- Job: carry three connection boxes behind a robot's base, and close the gap in the round drum cover there.
- Datum: middle of the base's flat rear face, at floor level of the base; y across, z up.
- The base offers this flat face for bolts at z = 32, between y = ±150.
- Two boxes, 76 wide and 150 high, centred at y = ±208, z = 135, each with four M6 threads at ±22 across and ±54 up. One box, 326 × 214, at y = 0, z = 165, with M6 threads at (±156, ±100), (±156, 0) and (±55, +100) from its centre; its gasket seals on the carrier.
- Leads pass at (±208, 156) through 46 mm grommets and at (0, 222) through one of 60 mm.
- At y = ±253 the drum's surface lies 93 mm forward of the face at z = 116, and 131 mm at z = 302. A turning part passes above z = 305.
- Load: a 300 N tug in any direction on a plug 200 mm behind the face, at z = 135.
- 300 a year.

One sheet can do both jobs: a flat back for the boxes, and two wings bent forward to the drum. I laser-cut it from 4.76 mm S235 with every opening in the blank, then make two bends of 6 mm inside radius.

It hangs on four M10 screws at z = 32. The plug stands 200 mm out and 103 mm above them, so a tug of 300 N gives up to 68 N m there. The section between the 11 mm holes is 436 mm wide, with a modulus of 1,646 mm³, so the stress is 41 MPa. The thickness is there for stiffness: the back is also a gasket's seat and must stay flat between screws.

The back is 516 mm wide, just past the outer boxes, and its top at z = 302 stays under the turning part. Each wing's front edge is cut on a slope that follows the drum's cone and leaves about 6 mm. Below z = 116 there is no drum to meet, so the wings stop there and the back narrows to 480 mm, 6 mm short of the outer boxes on each side.

CAD program (build123d, mm):

```python
"""Box carrier. The origin is on the drum's axis at floor level, 434 mm forward of the base's flat rear face; x forward, y across, z up."""

import math
from collections import namedtuple
from build123d import *

CLEAR = {3: 3.4, 4: 4.5, 5: 5.5, 6: 6.6, 8: 9, 10: 11, 12: 13.5, 16: 17.5, 20: 22, 24: 25}


def polar(r, angle, centre=(0, 0)):
    return centre[0] + r * math.cos(math.radians(angle)), centre[1] + r * math.sin(math.radians(angle))


def circle_of(r, count, first=0):
    return [polar(r, first + 360 * k / count) for k in range(count)]


def corners(x, y):
    return [(x, y), (-x, y), (-x, -y), (x, -y)]


BASE_FLAT = 434
CARRIER_T, CARRIER_W, CARRIER_Z = 4.76, 258, (12, 302)
BOXES = [(-208, 135), (0, 165), (208, 135)]  # y and z of the tool line box, the motor box and the resolver box
PORTS = [(-208, 156), (0, 222), (208, 156)]  # where their leads pass the carrier
MOTOR_BOX = (326, 214)
MOTOR_BOX_WALL = 7
MOTOR_BOX_INSIDE = [size / 2 - MOTOR_BOX_WALL for size in MOTOR_BOX]
MOTOR_BOX_SPOTS = corners(*MOTOR_BOX_INSIDE) + circle_of(MOTOR_BOX_INSIDE[0], 2) + corners(55, MOTOR_BOX_INSIDE[1])[:2]
Holes = namedtuple("Holes", "face spots d depth tap pitch", defaults=(0, 0))
ADD = Mode.ADD
SUBTRACT = Mode.SUBTRACT


def facing(way, at, centre=(0, 0)):
    """The plane that looks along way ("+X" to "-Z") at that coordinate; centre is on the other two axes, in their order."""
    k, sign = "XYZ".index(way[1]), int(way[0] + "1")
    origin, normal = list(centre), [0, 0, 0]
    origin.insert(k, at)
    normal[k] = sign
    return Plane(origin, x_dir=(0, 1, 0) if k == 0 else (1, 0, 0), z_dir=normal)


def outline(points, plane=Plane.XZ):
    """A closed sketch through points; a third number rounds that corner, or chamfers it if negative."""
    face = Face(Wire.make_polygon([(p[0], p[1], 0) for p in points]))
    for p in points:
        if len(p) > 2:
            corner = [face.vertices().sort_by_distance((p[0], p[1], 0))[0]]
            face = face.fillet_2d(p[2], corner) if p[2] > 0 else face.chamfer_2d(-p[2], -p[2], corner)
    return plane * (face if face.normal_at().Z > 0 else -face)


def slab(sketch, way, depth, mode=ADD):
    """Extrudes a sketch along way ("+X" to "-Z")."""
    extrude(sketch, depth, dir=facing(way, 0).z_dir, mode=mode)


def drill(*patterns):
    """Drilled and tapped holes, each with the drill's point."""
    tools = []
    for h in patterns:
        r = h.d / 2
        thread = [(h.tap[0] / 2, 0), (h.tap[0] / 2, -h.tap[1]), (r, -h.tap[1])] if h.tap else [(r, 0)]
        tool = Solid.revolve(outline([(0, 0), *thread, (r, -h.depth), (0, -h.depth - 0.6 * r)]), 360, Axis.Z)
        tools += [tool.moved(h.face.location * Pos(*spot)) for spot in h.spots]
    add(tools, mode=SUBTRACT)


def holes_on(way, at, spots):
    """A face and its spots for a hole pattern, from spots on the other two axes in their order."""
    face = facing(way, at)
    return face, [tuple(face.to_local_coords(facing(way, at, spot).origin))[:2] for spot in spots]


Socket = namedtuple("Socket", "flange body opening spots screw port")
SMALL_SOCKET = Socket((21.5, 56.5), (21, 46.5), (17.5, 43), corners(16, 51.5), 4, 46)  # size 16 B: cut-out 86 x 35, four M4 on 103 x 32
MOTOR_SOCKET = Socket((45, 62), (41, 47), (37, 43), corners(32.5, 55), 5, 60)  # size 32 B: cut-out 86 x 74, four M5 on 110 x 65
SOCKETS, BOX_SPOTS = [SMALL_SOCKET, MOTOR_SOCKET, SMALL_SOCKET], corners(54, 22)
CARRIER_BEND, CARRIER_STEP, CARRIER_WING = 6, (240, 116), (-347, -309)  # the wings end at the drum
CARRIER_SPOTS = [(y + b, z + a) for y, z in BOXES[::2] for a, b in BOX_SPOTS] + [(y, BOXES[1][1] + z) for y, z in MOTOR_BOX_SPOTS]
CARRIER_FOOT = [(y, 32) for y in (-150, -50, 50, 150)]
CARRIER_OPENINGS = [*(([spot], socket.port) for spot, socket in zip(PORTS, SOCKETS)), (CARRIER_SPOTS, CLEAR[6]), (CARRIER_FOOT, CLEAR[10])]

back, (low, high), (step_y, step_z) = -BASE_FLAT - CARRIER_T, CARRIER_Z, CARRIER_STEP
inside = CARRIER_W - CARRIER_T
with BuildPart() as part:
    half = [(back, CARRIER_W, CARRIER_BEND + CARRIER_T), (-300, CARRIER_W), (-300, inside), (-BASE_FLAT, inside, CARRIER_BEND)]
    slab(outline(half + [(x, -y, *r) for x, y, *r in half[::-1]], facing("+Z", low)), "+Z", high - low)
    for side in (-1, 1):
        slab(outline([(side * step_y, 0), (side * 300, 0), (side * 300, step_z), (side * step_y, step_z)], facing("+X", back - 1)), "+X", 200, SUBTRACT)
    slab(outline([(CARRIER_WING[0], step_z), (CARRIER_WING[1], high), (-290, high), (-290, step_z)], facing("-Y", 300)), "-Y", 600, SUBTRACT)
    for spots, d in CARRIER_OPENINGS:
        drill(Holes(*holes_on("-X", back, spots), d, CARRIER_T + 1))

result = part.part
```
